A robot's shin is two identical side plates, 32 mm apart, with the knee servo at the top and the foot's block at the bottom. Twelve plates a year. Datum: knee axis, x outward, y up, mm.
- The servo case slopes 35° down from the axis. Along and across it, M2 fixings lie at (30.5, ±13.5) and (36, ±8). A raised face, 20 wide and 3 high, ends at 32.5.
- A cross-brace takes an M3 screw at (49, -43).
- The foot's block has an M3 thread at (23, -103), and tabs 5.6 wide and 6 high, centred 6.5 above and below it.
- Load: 12 N in the plates' plane or 14 N square to it, 139 below the knee, or 25 N upward on the foot, the robot's whole weight; shared by the pair.
- The plates ride on a moving leg, so weight counts.

Both plates are flat and the same, so I laser them from 3 mm acrylic. This thickness also lies level with the servo's raised face, which sits in an open notch.

To save weight, the plate is a truss. Two chords about 8 mm wide run down from the brace and close in on the foot. The load square to the plates is the hardest one. It bends each plate in an S between servo and block: 7 N x 28 mm over the chords' 24 mm³ is about 8 MPa. The robot's weight, with the ankle upright, runs straight up the inner chord: 12.5 N over 24 mm² is about 0.5 MPa. The truss windows have corners of R0.8 and the outline R2, against cracks.

The block's tabs stand in windows with 0.3 mm of play and carry the foot's turning load, so the 3.2 mm screw hole between them only clamps. The weak spot is the strip beside the upper tab window, which is only 2 mm wide and ends at sharp corners.

The part in CadQuery (millimetres):

```python
"""Shin plate."""

import math
import cadquery as cq

SHIN_SERVO = -35                            # the knee servo's slope when the ankle is upright
M2_HOLE, M3_HOLE, M3_FREE = 2.4, 3.2, 3.4   # M3_FREE: for the brace's screw; M3_HOLE: for the block's
CROWN_W = 20
CROWN_END = 32.5
ROW, ROW_X, FOOT_X, FOOT_Y = 13.5, (6.5, 14.5, 22.5, 30.5), 36, 8
FOOT_HOLES = [(FOOT_X, s * FOOT_Y) for s in (1, -1)]
SHIN_HOLES = [(ROW_X[3], s * ROW) for s in (1, -1)] + FOOT_HOLES
SHEET = 3
ANKLE_X, ANKLE_SCREW, BRACE = 23, -103, (49, -43)
SHIN_EDGE = [(19, -45), (17.5, -118), (27.5, -119), (55, -44)]
SHIN_EAR, SHIN_SHOULDER, FINGER_W = 27.5, 41, 17
SHIN_WINDOWS = [[(27.5, -40), (44.5, -40), (39, -23)], [(27, -49), (26, -89), (30, -89), (44, -49)]]
NOTCH_PLAY = 0.4
TAB_H, TAB_STEP, TAB_PLAY = 6, 6.5, 0.3
BLOCK_T = 5.6


def turned(x, y, angle):
    a = math.radians(angle)
    return x * math.cos(a) - y * math.sin(a), x * math.sin(a) + y * math.cos(a)


def rounded(corners, radius):
    """A piece of sheet with rounded corners."""
    return cq.Workplane("XY").polyline(corners).close().extrude(SHEET).edges("|Z").fillet(radius)


def crown_notch():
    """Room for the servo's raised face in a plate that lies on its flange."""
    return (
        cq.Workplane("XY")
        .rect(2 * (CROWN_END + NOTCH_PLAY), CROWN_W + 2 * NOTCH_PLAY)
        .extrude(SHEET)
        .edges("|Z")
        .fillet(1)
    )


servo = lambda x, y: turned(x, y, SHIN_SERVO)
plate = rounded(
    [servo(SHIN_EAR, FINGER_W), servo(SHIN_EAR, -FINGER_W), *SHIN_EDGE, servo(SHIN_SHOULDER, FINGER_W)], 2
)
for corners in SHIN_WINDOWS:
    plate = plate.cut(rounded(corners, 0.8))
plate = plate.cut(crown_notch().rotate((0, 0, 0), (0, 0, 1), SHIN_SERVO))

result = (
    plate.faces(">Z")
    .workplane(origin=(0, 0, SHEET))
    .pushPoints([servo(*hole) for hole in SHIN_HOLES])
    .hole(M2_HOLE)
    .pushPoints([BRACE])
    .hole(M3_FREE)
    .pushPoints([(ANKLE_X, ANKLE_SCREW)])
    .hole(M3_HOLE)
    .pushPoints([(ANKLE_X, ANKLE_SCREW + s * TAB_STEP) for s in (1, -1)])
    .rect(BLOCK_T + TAB_PLAY, TAB_H + TAB_PLAY)
    .cutBlind(-SHEET)
)
```
